The square chamber of a laboratory vacuum oven is stiffened by closed hoops. This part closes a hoop across the roof.

- Chamber: stainless 304, wall 5 mm, 366 mm square outside, corner radius 13 mm. Hoops stand 210 mm apart.
- Load: full vacuum, 0.101 N/mm² on every wall.
- It continues two straight side ribs, 12 mm thick and 25 mm deep, which end 13 mm below the roof's outer face.
- Heat spreaders leave 24 mm along the chamber for rib and welds.
- Two such ribs lift the chamber by four shackles, whose pins pass 10 mm holes. Allow 100 kg.
- Sheet straps lie 25 mm above the roof, held from above by M5 bolts 188 mm either side of the chamber's middle. One strap pulls with 160 N.
- The chamber runs at about 200 °C.
- 1,200 a year.

Vacuum bends a square hoop most at its corners: 0.101 × 210 × 372² / 12 = 245 N m. So the rib is a yoke that wraps both roof corners in one piece. Its butt welds to the side ribs lie 170 mm from the chamber's centre, where the moment has fallen to about 184 N m.

It is laser cut from 12 mm stainless 304, which welds to the chamber and grows with it.  At 25 mm deep, with 100 mm of wall acting along, the corner sees 245 N m / 2,690 mm³ = 91 MPa.

The two 10 mm lifting holes sit 105 mm from the middle. Bending changes sign near there, at 0.289 × 372 = 107 mm, so they cost almost no strength. Each carries about 245 N.

The M5 threads for the straps are 12 mm deep and stand over the yoke's legs, where 38 mm of metal lies below the top face.

The part in CadQuery (millimetres):

```python
"""Top rib."""

import cadquery as cq

CORE = {4: 3.3, 5: 4.2, 6: 5}
BORE = 356
BORE_R = 8
WALL = 5
SHELL = BORE + 2 * WALL
RIB_H = 25
RIB_T = 12
RIB_R = 5
RIB_L, RIBBED = BORE - 2 * BORE_R, SHELL + 2 * RIB_H
RIB_TAP_DEEP = 12
RIB_DRILL_DEEP = 16
LIFT_HOLE, LIFT_PITCH = 10, 210
STAY_TAP = 20
SIDES = (-1, 1)


def corner_r(size):
    """Corner radius of a square that runs parallel to the chamber's bore."""
    return BORE_R + (size - BORE) / 2


def make_floor_rib():
    """A yoke that wraps two of the chamber's corners, where vacuum bends the wall most. Two yokes and two straight ribs close into a hoop."""
    foot = (RIB_L - SHELL) / 2
    return (
        cq.Workplane("XZ")
        .lineTo(SHELL / 2 - corner_r(SHELL), 0)
        .tangentArcPoint((SHELL / 2, foot), relative=False)
        .lineTo(RIBBED / 2, foot)
        .lineTo(RIBBED / 2, RIB_H - RIB_R)
        .tangentArcPoint((RIBBED / 2 - RIB_R, RIB_H), relative=False)
        .lineTo(0, RIB_H)
        .close()
        .extrude(RIB_T / 2, both=True)
        .mirror("YZ", union=True)
    )


# for the hoist's shackles, where the rib bends least
lift_holes = (
    cq.Workplane("XZ", origin=(0, 0, RIB_H / 2))
    .rarray(LIFT_PITCH, 1, 2, 1)
    .circle(LIFT_HOLE / 2)
    .extrude(RIB_T, both=True)
)

result = (
    make_floor_rib()
    .cut(lift_holes)
    .copyWorkplane(cq.Workplane("XY", origin=(0, 0, RIB_H)))
    .pushPoints([(s * (RIBBED / 2 - STAY_TAP), 0) for s in SIDES])
    .cboreHole(CORE[5], 5, RIB_TAP_DEEP, RIB_DRILL_DEEP)  # tapped M5 for the sheet straps
)
```
